This leg joins the rails at the front right corner of a wheeled farm machine's frame and stands on a wheel axle. Heights are from the floor; other sizes are from the frame's outer corner.

- Axle: 20 mm round steel, running sideways, its top at 80 mm and its centre 2 mm behind the front face. The wheel's middle is 21 mm outside the side face.
- Top rail, across the front: 35 × 35 × 4 mm steel angle, top at 770 mm, its hanging flange cut at 45 degrees.
- Lower front rail and side rail: same angle, tops at 205 mm, ending 35 mm from the corner. All outer faces are flush.
- Front panel: five M8 bolts, 19 mm from the side face, at 252, 364, 476, 588 and 700 mm.
- Load: 750 N at the wheel, when the frame rocks on two wheels.
- Damp yard. 600 a year.

The rails meet this leg flush on two faces, so it is the same 35 × 35 × 4 mm angle, in weldable S235. It is sawn to 690 mm, drilled, welded and painted.

The foot is cut square, and the front flange stands directly over the axle, with a weld along each side. The top is cut at 45 degrees to meet the top rail in a mitre, which keeps the corner flat for the panel. The lower rails butt against the flange edges.

The wheel stands about 31 mm outside the angle's centroid. The bending stress is 750 × 31 / 1,180 = 20 MPa, far below yield.

Five 9 mm holes in the front flange take the panel's M8 bolts with room for weld distortion. The side flange has two more 9 mm holes, 320 and 650 mm above the foot.

The model, in FreeCAD:

```python
"""Front right leg. Z = 0 is its foot, 80 mm above the floor; from the outer corner, X runs back and Y runs inward along the front."""

import FreeCAD as App
import Part
from FreeCAD import Vector

HALF_W = 245
TOP = 770
ANGLE, ANGLE_T = 35, 4
WHEEL_D = 140
AXLE_D = 20
LEG_FOOT = (WHEEL_D + AXLE_D) / 2
SPARE_Z = (400, 730)  # holes in the legs' sides
CLEAR = {5: 5.5, 6: 6.6, 8: 9, 10: 11}  # clearance holes
PANEL_X, PANEL_Z = 226, [252 + 112 * i for i in range(5)]
OTHER_HAND = Vector(1, -1, 0)  # swaps an angle's flanges


def prism(points, direction):
    return Part.Face(Part.makePolygon(points + points[:1])).extrude(direction)


def angle_bar(length, holes_x=(), holes_y=(), mitres=(), size=ANGLE, wall=ANGLE_T):
    """Angle along Z with flanges along X and Y. Holes are (from the heel, z, d); mitres cut the X flange."""
    profile = [(0, 0), (size, 0), (size, wall), (wall, wall), (wall, size), (0, size)]
    bar = prism([Vector(x, y, 0) for x, y in profile], Vector(0, 0, length))
    for z in mitres:
        diamond = [(0, z), (size, z - size), (2 * size, z), (size, z + size)]
        bar = bar.cut(prism([Vector(x, -1.5 * size, h) for x, h in diamond], Vector(0, 3 * size, 0)))
    for x, z, d in holes_x:
        bar = bar.cut(Part.makeCylinder(d / 2, 4 * wall, Vector(x, -2 * wall, z), Vector(0, 1, 0)))
    for y, z, d in holes_y:
        bar = bar.cut(Part.makeCylinder(d / 2, 4 * wall, Vector(-2 * wall, y, z), Vector(1, 0, 0)))
    return bar


face = [(HALF_W - PANEL_X, z - LEG_FOOT, CLEAR[8]) for z in PANEL_Z]
side = [(20, z - LEG_FOOT, CLEAR[8]) for z in SPARE_Z]
leg = angle_bar(TOP - LEG_FOOT, face, side, [TOP - LEG_FOOT])

result = leg.mirror(Vector(0, 0, 0), OTHER_HAND)
Part.show(result)
```
